Base for a tape drive inside a chest-worn arm; the drive is built on it at the bench and fitted as one unit. Two a year.

Upright; places are y, z from the swing axis and the housing's underside, the housing's front at −y. The plate's own front, its working face, is the one seen with −y on the left.
- Gear motor on the back: boss 7 at (−45, 36.95), M3 screws 17 apart, level.
- On the front: reel arbor, pilot 6, (−14, 69.3); stop pin 5, (−1.5, 69.3); lever screw M5, (−53.5, 65.5); spring post M3, (−5, 98); bearing block M3, (−27, 22) and (−27, 30).
- Tape guides: 2 mm dowels at y −62.25, z 19, 44, 54, 66.
- Angle sensor at (−26.6, 69.3), M2 screws ±7 in z; its plug passes through, and a slit bush for a 9 mm hole is then pressed in round the lead.
- Frame: M3 at (−60, 9), (−41, 9), (5.5, 89.5), (5.5, 98.5).
- Room: y −65.5 to 10.6, z 3.5 to 105; the cover rounds off the upper front corner, radius 47.5 about (−18, 69). A servo fills y above −10 up to z 41.7; its lead passes at y −14.5.
- A tug puts 290 N on the stop pin, 5.6 mm off the face.

The stop pin decides the material. With 290 N acting 5.6 mm outside a hole 5 mm deep, the hole's edge sees about 290 / 25 × (4 + 6 × 5.6 / 5) = 124 MPa. A printed plastic would give way; 6061-T6 yields at about 275.

The plate is 5 mm thick. A laser cuts the outline, and all holes are then made in one jig, because roller, reel and tape guides have to line up with one another. Holes that locate something are reamed: motor boss, arbor, stop pin and dowels. Lever, spring post, block and sensor get threads in the plate itself.

A notch behind y −19 and below z 43.5 clears the servo and its lead. The motor's and frame's screws are countersunk, so their heads leave the working face free. A 9 mm window lets the sensor's plug through.

The lower and rear edges stop 0.3 mm short of the housing's floor and rear wall, at z 3.8 and y 10.3. If they filled the room to z 3.5 and y 10.6, an edge cut slightly too long would keep the countersunk screws from drawing the plate into place.

CAD program (OpenSCAD, mm):

```openscad
// Drive plate, drawn lying flat: x and y here are the brief's y and z, and the working face is up, at z = 5.

$fn = 96;
eps = 0.01;

FRONT = -68;
REAR = 14;
WALL = 2.5;
PLAY = 0.3;
BLADE_Z = 46.5;
BLADE_T = 0.3;
FLOOR_T = 3.5;
BACK_T = 3.4;
BACK = REAR - BACK_T;
RIB_SCREWS = [[-60, 9], [-41, 9], [5.5, 89.5], [5.5, 98.5]];
M3_CLEAR = 3.4;
M3_SINK = 6.8;
DRIVE_T = 5;
DRIVE_TOP = 104;
DRIVE_NOTCH = [-19, 43.5];
TYRE_D = 20;
TYRE_SQUEEZE = 0.45;
ROLLER_Y = -45;
ROLLER_Z = BLADE_Z - TYRE_D / 2 + TYRE_SQUEEZE;
MOTOR_BOSS_D = 7;
MOTOR_HOLES = 17;
BLOCK_Y = -27;
BLOCK_SCREW_ZS = [22, 30];
LEVER_Y = -53.5;
LEVER_Z = 65.5;
LEVER_SCREW = [6, 20, 5, 9.5, 3.9, 2.4, 10, 4.5, 3]; // shoulder, its length, thread, its length, neck, its length, head, its height, key
POST_SCREW = [4, 10, 3, 7, 2.2, 1.5, 7, 3, 2]; // likewise
SPRING_Z = 98;
POST_Y = -5;
COIL_R = 22.5;
REEL_Y = -14;
REEL_Z = BLADE_Z + BLADE_T + COIL_R;
ARBOR_PILOT_D = 6;
STOP_PIN_D = 5;
STOP_PIN_R = 12.5;
SENSOR_R = 12.6;
SENSOR_PITCH = 14;
SENSOR_WINDOW = 9;
JAW_T = 6.5;
JAW_BACK = FRONT + WALL + JAW_T;
JAW_PIN_D = 2;
LOWER_PIN_ZS = [19, 44];
UPPER_PIN_ZS = [54, 66];
MOTOR_SCREWS = [for (side = [-1, 1]) [ROLLER_Y + side * MOTOR_HOLES / 2, ROLLER_Z]];
JAW_PINS = [for (z = concat(LOWER_PIN_ZS, UPPER_PIN_ZS)) [JAW_BACK - JAW_T / 2, z]];
STOP_PIN = [REEL_Y + STOP_PIN_R, REEL_Z];
SENSOR = [REEL_Y - SENSOR_R, REEL_Z];
SENSOR_SCREWS = [for (side = [-1, 1]) [SENSOR[0], REEL_Z + side * SENSOR_PITCH / 2]];

DRIVE_FRONT = FRONT + WALL + PLAY;
DRIVE_LOW = FLOOR_T + PLAY; // clear of the housing's floor and rear wall
DRIVE_REAR = BACK - PLAY;
DRIVE_OUTLINE = [
    [DRIVE_FRONT, DRIVE_LOW, 2],
    [DRIVE_NOTCH[0], DRIVE_LOW, 2],
    [DRIVE_NOTCH[0], DRIVE_NOTCH[1], 2],
    [DRIVE_REAR, DRIVE_NOTCH[1], 2],
    [DRIVE_REAR, DRIVE_TOP, 2],
    [-46, DRIVE_TOP, 10],
    [DRIVE_FRONT, 73, 10]
];

// y, z, diameter
REAMED = concat(
    [
        [ROLLER_Y, ROLLER_Z, MOTOR_BOSS_D + 0.1],
        [REEL_Y, REEL_Z, ARBOR_PILOT_D + 0.1],
        [STOP_PIN[0], STOP_PIN[1], STOP_PIN_D]
    ],
    [for (p = JAW_PINS) [p[0], p[1], JAW_PIN_D]]
);
DRILLED = [[SENSOR[0], SENSOR[1], SENSOR_WINDOW]];
TAPPED = concat(
    [
        [LEVER_Y, LEVER_Z, LEVER_SCREW[2]],
        [POST_Y, SPRING_Z, POST_SCREW[2]]
    ],
    [for (z = BLOCK_SCREW_ZS) [BLOCK_Y, z, 3]],
    [for (p = SENSOR_SCREWS) [p[0], p[1], 2]]
);

function xy(c) = [c[0], c[1]];
function unit(v) = v / norm(v);

// Points of the arc that rounds corner p, between its neighbours a and b.
function corner_arc(a, p, b, r) =
    let (
        u = unit(a - p),
        v = unit(b - p),
        half = acos(u * v) / 2,
        centre = p + unit(u + v) * r / sin(half),
        start = p + u * r / tan(half) - centre,
        from = atan2(start[1], start[0]),
        turn = sign(u[1] * v[0] - u[0] * v[1]) * (180 - 2 * half),
        steps = ceil($fn * abs(turn) / 360)
    )
    [for (i = [0 : steps])
        centre + r * [cos(from + turn * i / steps), sin(from + turn * i / steps)]];

// A face through [x, y, corner radius], counter-clockwise.
module rounded_outline(corners) {
    n = len(corners);
    polygon([
        for (i = [0 : n - 1])
            each corner_arc(
                xy(corners[(i + n - 1) % n]),
                xy(corners[i]),
                xy(corners[(i + 1) % n]),
                corners[i][2]
            )
    ]);
}

module countersunk_hole() {
    translate([0, 0, -eps])
        cylinder(d = M3_CLEAR, h = DRIVE_T + 2 * eps);
    translate([0, 0, DRIVE_T - M3_SINK / 2])
        cylinder(r1 = 0, r2 = M3_SINK / 2 + eps, h = M3_SINK / 2 + eps);
}

difference() {
    linear_extrude(DRIVE_T)
        rounded_outline(DRIVE_OUTLINE);

    for (hole = concat(REAMED, DRILLED, TAPPED))
        translate([hole[0], hole[1], -eps])
            cylinder(d = hole[2], h = DRIVE_T + 2 * eps);

    for (p = concat(RIB_SCREWS, MOTOR_SCREWS))
        translate(p)
            countersunk_hole();
}
```
